A robot's throwing head can be rolled by hand round a fixed tube and clicks into notches. Between clicks it should neither rattle nor spin freely. Two pads, on opposite sides, provide the drag.

- Tube: ABS, 48.6 mm outside diameter. A groove about 4.6 mm wide and 0.8 mm deep runs round half of it, under the pads; its middle lies 0.5 mm along the tube from theirs.
- Pocket in the head for each pad: 9.2 mm along the tube, 10.2 mm across it, with a flat floor 1.9 mm from the tube's crest.
- The head is balanced about the tube, so the pads carry no steady load.
- Range ±90°, moved by hand a few times a session.
- Dry, dusty, up to 35 °C.
- 20,000 pads a year.

Only light, even drag is wanted, and the gap varies with moulding tolerances. Soft foam suits this, because its force changes little with a tenth of a millimetre.

The pad is 3 mm thick and is squeezed to 1.9 mm at the tube's crest. The tube curves away by 24.3 − √(24.3² − 5²) = 0.5 mm at the pad's edges, where the gap is 2.4 mm, so the foam still touches over its full width.

It measures 9 by 10 mm, 0.1 mm clear of the pocket on each side. Along the tube its 9 mm bridge the groove and leave about 1.7 mm on one land and 2.7 mm on the other, so the drag goes on where the groove passes.

The pads are cut from sheet on a steel-rule die, with 0.5 mm corners, and glued to the pocket's floor so that rolling cannot drag them out.

The part in FreeCAD (millimetres):

```python
"""Brake pad."""

import FreeCAD as App
import Part
from FreeCAD import Vector

BRAKE = (9, 10, 3)

pad = Part.makeBox(*BRAKE, Vector(-BRAKE[0] / 2, -BRAKE[1] / 2, 0))
uprights = [e for e in pad.Edges if abs(e.CenterOfMass.z - BRAKE[2] / 2) < 1e-6]

result = pad.makeFillet(0.5, uprights)
Part.show(result)
```
